A flush bolt sits in the edge of a hollow door leaf and is held by a screw at each end of its face. The thin edge is cut away there, so this part has to give the screw its thread. Four a door: 3,200 a year.

Measured from the leaf's edge inward (x) and from its front face back (y):
- The bolt's face plate is 3.5 mm thick, flush with the edge. Its M4 x 8 countersunk screw is at y 25.
- The front skin's inner face is at y 1.52; only this skin is in place when the part goes in.
- The bolt's case ends 11 mm from the screw's centre, along the edge. The opening in the edge ends 10.25 mm beyond it on the other side.
- An 8 mm rod passes at x 19, y 25.
- A finger's 20 N on the lever becomes about 84 N on the rod at mid-stroke. The lever's pivot lies between the two and takes both, so the case is pushed along the edge with about 104 N, shared by two screws.

The screw points into the leaf, but the only support is the front skin, at right angles to it. An angle bracket joins the two: one leg stands behind the bolt's face plate, and the other lies on the skin as a foot to weld.

The upright leg's front is at x 3.5, so the face plate sits flush when it is screwed tight. The leg is 4.76 mm thick, and the M4 x 8 screw has 4.5 mm left after the face plate, just over one diameter, in solid metal. Thinner stock of 3 mm would hold only three quarters of a diameter.

The bracket is 20 mm wide, which leaves 1 mm to the case and keeps it inside the opening. The leg ends at y 35, and the foot at x 30; the rod passes clear above the foot.

It is S235, laser cut and folded once at 4.76 mm inside radius. The hole is drilled and tapped, and masked when the leaf's inside is primed.

CAD program (CadQuery, mm):

```python
"""Bolt tab."""

import cadquery as cq

SKIN = 1.52
THICK = 4.76
BEND_R = 3  # inside radius, or one thickness in plate
LEAF_T = 50
MID = LEAF_T / 2
EAR_T = 3.5
EAR_L = 20

bend = max(BEND_R, THICK)

result = (
    cq.Workplane("XY")
    .polyline(
        [
            (EAR_T, SKIN),
            (30, SKIN),
            (30, SKIN + THICK),
            (EAR_T + THICK, SKIN + THICK),
            (EAR_T + THICK, MID + 10),
            (EAR_T, MID + 10),
        ]
    )
    .close()
    .extrude(EAR_L / 2, both=True)
    .edges(cq.selectors.NearestToPointSelector((EAR_T + THICK, SKIN + THICK, 0)))
    .fillet(bend)
    .edges(cq.selectors.NearestToPointSelector((EAR_T, SKIN, 0)))
    .fillet(bend + THICK)
)

bolt_hole = cq.Workplane("YZ", origin=(EAR_T, MID, 0)).circle(4 / 2).extrude(THICK)
result = result.cut(bolt_hole)
```
